A drone's battery and camera both hang under its frame, and one part carries them.

Heights are from the lower ends of four M3 hexagon posts, which stand at (−30, ±28.4) and (24, ±28.4); x points to the tail.
- The soft lithium pack is 105 × 34 × 33 mm and weighs 235 g. The frame is 28 mm up, so the pack's underside hangs at −5. It slides in from the tail, with its nose at x = −51.5, and must never touch the posts or a screw.
- Its tail must stand out for the fingers.
- A 7 mm silicone band, at heights 6.5 to 13.5, runs round the posts and the pack's tail and pulls the pack forward with 12 N.
- A 100 g camera unit, 30 mm tall, hangs below on four M3 screws on a centred 30.5 mm square. The ground is at −46.5.
- 25 a year, in wet pipes.

The pack hangs lower than the posts' ends, so the tray is a trough slung 5 mm under its own ears. I print it in PETG on its underside, with supports under the four ears.

The floor is 4 mm thick and opened out between two cross bars and two side rails. Lips 4 mm high leave 0.6 mm beside the pack and keep it off the posts. Shallow recesses on the bars locate foam strips.

At the nose stands a 3 mm stop, 20 mm above the floor, so it is as tall as the band. The band passes round its front, so band and pack squeeze the stop instead of bending it. Its rounded corners spare the silicone.

The camera's inserts sit in blind holes 3 mm deep, with 1 mm of floor left above them. That stops a long screw turned gently, but not one driven hard: the 1 mm shears at about 250 N (π × 3 × 1 mm × 27 MPa), which an M3 screw reaches at some 0.15 N·m. So the camera's screws must enter the tray by 3 mm at most, or they could pierce the pack. The tray ends at x = 30, and 23.5 mm of pack stands out. Below it, 36.5 mm is free for the camera.

The model, in FreeCAD:

```python
"""Battery tray. A trough whose lips keep the pouch off the posts; the pack slides in from the tail, up to the stop. The payload's inserts sit in blind holes; its screws may enter by 3 at most, or they could break through to the pack.

z = 0 is the tray's underside, 10 below the posts' ends. FRAME_Z, PACK_Z, TRAY_Z, TRAY_TOP and TRAY_SEAT are heights above the ground."""

import math

import FreeCAD as App
import Part
from FreeCAD import Vector

M3_CLEAR = 3.4
M3_INSERT = 4
INSERT_L = 3
PRINT_PLAY = 0.3
STACK = 30.5  # the standard square of flight-controller stacks
FRAME_Z = 74.5
COVER_T = 2
BATTERY = (105, 34, 33)
PACK_X = 1
PACK_PLAY = 0.6
PACK_LIFT = 1
PACK_NOSE = PACK_X - BATTERY[0] / 2
PACK_Z = FRAME_Z - BATTERY[2]
TRAY_POST, TRAY_POST_XS, TRAY_POST_Y = 30, (-30, 24), 28.4
TRAY_T, TRAY_TAIL, TRAY_RAIL, TRAY_BAR, TRAY_LIP = 4, 30, 8, 11, (1.6, 4)
TRAY_Z = PACK_Z - PACK_LIFT - TRAY_T  # the trough hangs 5 under the ears, to take a stock pack
TRAY_W = BATTERY[1] + 2 * (PACK_PLAY + TRAY_LIP[0])
TRAY_EAR, TRAY_EAR_T, TRAY_BOSS = 9, 3, (7, 2)
TRAY_TOP = FRAME_Z + COVER_T - TRAY_POST
TRAY_SEAT = TRAY_TOP - TRAY_BOSS[1] - TRAY_EAR_T  # of its screws
TRAY_STOP, STOP_ROUND = (3, 20), 2  # thickness and height; the band runs round its front
PAD = (8, 30)
PAD_SUNK = 0.45
TRAY_POSTS = [(x, side * TRAY_POST_Y) for x in TRAY_POST_XS for side in (-1, 1)]


def rounded_block(x0, x1, width, radius, z, height):
    """A block from x0 to x1, centred on y = 0, with its upright edges rounded."""
    y, k = width / 2, radius * (1 - math.sqrt(0.5))
    edges = [
        Part.LineSegment(Vector(x0 + radius, -y, z), Vector(x1 - radius, -y, z)),
        Part.Arc(Vector(x1 - radius, -y, z), Vector(x1 - k, -y + k, z), Vector(x1, -y + radius, z)),
        Part.LineSegment(Vector(x1, -y + radius, z), Vector(x1, y - radius, z)),
        Part.Arc(Vector(x1, y - radius, z), Vector(x1 - k, y - k, z), Vector(x1 - radius, y, z)),
        Part.LineSegment(Vector(x1 - radius, y, z), Vector(x0 + radius, y, z)),
        Part.Arc(Vector(x0 + radius, y, z), Vector(x0 + k, y - k, z), Vector(x0, y - radius, z)),
        Part.LineSegment(Vector(x0, y - radius, z), Vector(x0, -y + radius, z)),
        Part.Arc(Vector(x0, -y + radius, z), Vector(x0 + k, -y + k, z), Vector(x0 + radius, -y, z)),
    ]
    return Part.Face(Part.Wire([e.toShape() for e in edges])).extrude(Vector(0, 0, height))


def slot_block(x, length, width, z, height):
    """A slot along y, centred on (x, 0); length is between the centres of its ends."""
    y, r = length / 2, width / 2
    edges = [
        Part.LineSegment(Vector(x + r, -y, z), Vector(x + r, y, z)),
        Part.Arc(Vector(x + r, y, z), Vector(x, y + r, z), Vector(x - r, y, z)),
        Part.LineSegment(Vector(x - r, y, z), Vector(x - r, -y, z)),
        Part.Arc(Vector(x - r, -y, z), Vector(x, -y - r, z), Vector(x + r, -y, z)),
    ]
    return Part.Face(Part.Wire([e.toShape() for e in edges])).extrude(Vector(0, 0, height))


nose, top, seat = PACK_NOSE - TRAY_STOP[0], TRAY_TOP - TRAY_Z, TRAY_SEAT - TRAY_Z
front, rear = TRAY_POST_XS

tray = rounded_block(nose, TRAY_TAIL, TRAY_W, STOP_ROUND, 0, TRAY_T + TRAY_STOP[1])
tray = tray.cut(Part.makeBox(BATTERY[0], TRAY_W, TRAY_STOP[1], Vector(PACK_NOSE, -TRAY_W / 2, TRAY_T + TRAY_LIP[1])))

ears = []
root = TRAY_POST_Y - TRAY_EAR / 2  # room for the screws' heads
for x in (front, rear):
    ears.append(slot_block(x, 2 * TRAY_POST_Y, TRAY_EAR, seat, TRAY_EAR_T))
    ears.append(Part.makeBox(TRAY_EAR, 2 * root, seat, Vector(x - TRAY_EAR / 2, -root, 0)))
tray = tray.multiFuse(ears).removeSplitter()

trough_w = TRAY_W - 2 * TRAY_LIP[0]
tray = tray.cut(Part.makeBox(BATTERY[0], trough_w, TRAY_STOP[1], Vector(PACK_NOSE, -trough_w / 2, TRAY_T)))

# the lips' lead-in
lead = TRAY_EAR / 2
wide = TRAY_W / 2
narrow = wide - lead / math.tan(math.radians(70))
lead_in = Part.makePolygon([
    Vector(TRAY_TAIL, -wide, TRAY_T),
    Vector(TRAY_TAIL, wide, TRAY_T),
    Vector(TRAY_TAIL - lead, narrow, TRAY_T),
    Vector(TRAY_TAIL - lead, -narrow, TRAY_T),
    Vector(TRAY_TAIL, -wide, TRAY_T),
])
tray = tray.cut(Part.Face(lead_in).extrude(Vector(0, 0, TRAY_STOP[1])))

bosses = [Part.makeCylinder(TRAY_BOSS[0] / 2, TRAY_BOSS[1], Vector(x, y, top - TRAY_BOSS[1])) for x, y in TRAY_POSTS]
tray = tray.multiFuse(bosses).removeSplitter()
for x, y in TRAY_POSTS:
    tray = tray.cut(Part.makeCylinder(M3_CLEAR / 2, top, Vector(x, y, 0)))

for start, end in ((PACK_NOSE + TRAY_STOP[0], front - TRAY_BAR / 2), (front + TRAY_BAR / 2, rear - TRAY_BAR / 2)):
    tray = tray.cut(rounded_block(start, end, TRAY_W - 2 * TRAY_RAIL, 3, 0, TRAY_T))

for x in (-STACK / 2, STACK / 2):
    for y in (-STACK / 2, STACK / 2):
        tray = tray.cut(Part.makeCylinder(M3_INSERT / 2, INSERT_L, Vector(x, y, 0)))

pad_l, pad_w = PAD[0] + PRINT_PLAY, PAD[1] + PRINT_PLAY
for x in (front, rear):
    tray = tray.cut(rounded_block(x - pad_l / 2, x + pad_l / 2, pad_w, 1, TRAY_T - PAD_SUNK, PAD_SUNK))

result = tray.removeSplitter()
Part.show(result)
```
